- Lines a milling vise up with the machine table; two per vise, so 6,000 a year.
- Datum: the vise's underside.
- Above it: keyway 18 mm wide and 4 mm deep, with an M6 hole tapped 12 mm deep in its floor.
- Below it: table T-slot, 18 mm wide to ISO 299. Stand no more than 10 mm into it.
- Held by one M6 x 12 cap screw from below, head 10 mm across and 6 mm high, which must not stick out.
- It only locates. Two M16 bolts hold the vise against cutting forces, but the key is pushed against the slot's wall at every set-up and may be knocked when the vise is put down.
- The user must be able to move it to a second keyway.
- Coolant and chips in the slot.

Alignment depends on the width alone, so the two flanks get the accuracy: 17.98 mm, ground, 0.02 mm under the slot. One width fits both the keyway and the table.

- The height is 9 mm: 4 mm fills the keyway and 5 mm stands in the T-slot.
- A 6.5 mm deep counterbore sinks the 6 mm screw head by 0.5 mm. It leaves 2.5 mm under the head, and 9.5 mm of the screw enters the 12 mm thread.
- The counterbore is 11 mm across and leaves 3.5 mm of steel at each flank. With a length of 25 mm there are 7 mm at each end.
- The block is milled from C45 bar, hardened to about 42 HRC against knocks, then ground and blackened.
- One screw is enough, because the keyway's walls stop the key from turning.
- All outer edges have a 0.5 mm chamfer. With only 0.02 mm of play a sharp-edged key has no lead into the keyway or the T-slot, and a knock can raise a burr that jams it. The chamfers leave 3.5 mm of flank in the keyway, 4.5 mm in the T-slot, and 3 mm of steel beside the counterbore's mouth.

CAD program (FreeCAD, mm):

```python
"""Table key, drawn upside down.

z = 0 is the face on the keyway's floor, 4 mm above the vise's underside; +z points down into the T-slot.
"""

import FreeCAD as App
import Part
from FreeCAD import Vector

TENON_W = 18
TENON_L, TENON_H, TENON_PLAY = 25, 9, 0.02
TENON_SCREW = (6, 12)
TENON_SEAT = 2.5
TENON_EDGE = 0.5  # chamfer that leads the key into keyway and T-slot, and keeps burrs off the flanks
METRIC = {5: (0.8, 5.5, 10, 8.5, 4), 6: (1, 6.6, 11, 10, 5), 10: (1.5, 11, 18, 16, 8), 12: (1.75, 13.5, 20, 18, 10)}

_, clear, bore, _, _ = METRIC[TENON_SCREW[0]]
width = TENON_W - TENON_PLAY
key = Part.makeBox(TENON_L, width, TENON_H, Vector(-TENON_L / 2, -width / 2, 0))
key = key.makeChamfer(TENON_EDGE, key.Edges)
key = key.cut(Part.makeCylinder(clear / 2, TENON_H + 2, Vector(0, 0, -1)))
key = key.cut(Part.makeCylinder(bore / 2, TENON_H - TENON_SEAT + 1, Vector(0, 0, TENON_SEAT)))

result = key
Part.show(result)
```
